- Two of these tie a pair of aluminium frames together in a drone and carry the tray of its landing airbag.
- Datum: the midpoint between the frames, at the tray's underside.
- The frames' inner faces are 56 mm apart. Each frame is 4 mm thick and has one countersunk M4 × 12 screw per bar, 6 mm below the tray.
- The tray is held from above by two M4 × 16 screws per bar, 11 mm to each side of the datum. They clamp a stack 7.5 mm thick.
- After landing, wind drags on the bag with up to 1 kN, shared by both bars, in any direction.
- 80 a year.

The bar needs flat faces for the tray and for both frames, and metal deep enough for M4 threads from two directions. A 12 mm square bar of 6061 gives all that with two saw cuts, so nothing has to be milled.

It is cut to 56 mm, the distance between the frames. The end screws lie 6 mm below the tray, which is the middle of the bar. They reach 8 mm into it, and the end threads are 11.5 mm deep. The cross holes start 15 mm from each end, so 3.5 mm of metal stays between the two.

The tray's screws reach 8.5 mm into threads that go right through the bar. That is over two diameters, ample for 250 N a screw. The bar is the same either way up and either way round.

The part in FreeCAD (millimetres):

```python
"""Cross bar. Its underside lies on z = 0, and the tray's underside on z = 12."""

import FreeCAD as App
import Part
from FreeCAD import Vector

FORE_WING_FRAME, AFT_WING_FRAME = (998, 4, 68), (1058, 4, 68)
BOX_Y = (FORE_WING_FRAME[0] + FORE_WING_FRAME[1], AFT_WING_FRAME[0])
BOX_L = BOX_Y[1] - BOX_Y[0]
BAR = 12
BAR_SCREW_Y = 11
BAR_TAP = 11.5
Y = Vector(0, 1, 0)
Z = Vector(0, 0, 1)
SIDES = (1, -1)  # the bar's two ends


def rod(d, at, way, length):
    return Part.makeCylinder(d / 2, length, Vector(*at), way)


def end_holes(points, depth):
    """M4 holes in both ends of a piece that spans the gap between the frames."""
    return [rod(4, (x, end * BOX_L / 2, z), Y * -end, depth) for x, z in points for end in SIDES]


bar = Part.makeBox(BAR, BOX_L, BAR, Vector(-BAR / 2, -BOX_L / 2, 0))
holes = end_holes([(0, BAR / 2)], BAR_TAP)
for end in SIDES:
    holes.append(rod(4, (0, end * BAR_SCREW_Y, 0), Z, BAR))

result = bar.cut(holes)
Part.show(result)
```
